On a robot's arms, every fork has one eye that holds its pivot pin directly. Please design that eye's boss: five per robot, 750 a year. Measured from the arm's middle plane, its inner face is at 72 mm and its outer face at 103.75. The pin is 50 mm in diameter.

A ring of 60 mm outside diameter, with 0.8 mm chamfers, presses on the inner face and a cap or sleeve, bearing out to 60 mm, on the outer one, with 55 kN between them. The pivot carries up to 44 kN, about half of it through this eye. The boss is carried by an arm plate 7.9 mm thick, which lies from 78 to 86 mm. The plate's end is rounded about the pin at 85 mm, or 66 at the slimmest arm. The pin must line up with the opposite eye.

A plain ring does this: S355 bar, which welds well to the arm, turned to 100 mm outside and 31.75 mm long. The plate has a matching hole, and the boss stands out 6 mm inside and 18 outside, so it can be welded from both faces.

With a 50 mm bore the wall is 25 mm. That keeps the weld away from the pin's seat, and at the slimmest arm 16 mm of plate remain round the hole.

The clamp bears on the inner face between the chamfers of bore and ring, about 580 mm², so 55 kN gives 95 MPa. The pin's 22 kN over 50 × 31.75 mm is only 14 MPa.

Welding pulls the fork out of line, so the 50 mm bore is finished afterwards, in line with the opposite eye. A boss turned to its full 50 mm would leave nothing to cut, so for welding it is bored to 47 mm only, which leaves 1.5 mm a side. The bore's ends are chamfered 2.3 mm, of which 0.8 remains at 50 mm, so no tool has to chamfer them inside the fork.

The model, in CadQuery:

```python
"""Fork boss. z = 0 is its inner face, 72 mm from the arm's middle plane, and z points outward."""

import cadquery as cq

T32 = 31.75
LEAD_IN = 0.8
PIN_D = 50
BORE_STOCK = 1.5  # a side; the bore is finished to the pin after welding, in line with the opposite eye
BOSS_D = 100


def sleeve(outer, bore, length, edge, bore_edge):
    return (
        cq.Workplane("XY")
        .circle(outer / 2)
        .circle(bore / 2)
        .extrude(length)
        .edges("%CIRCLE")
        .edges(cq.selectors.RadiusNthSelector(-1))
        .chamfer(edge)
        .edges("%CIRCLE")
        .edges(cq.selectors.RadiusNthSelector(0))
        .chamfer(bore_edge)
    )


def make_boss(bore):
    return sleeve(BOSS_D, bore - 2 * BORE_STOCK, T32, LEAD_IN, LEAD_IN + BORE_STOCK)  # the finished bore keeps a chamfer of LEAD_IN


result = make_boss(PIN_D)
```
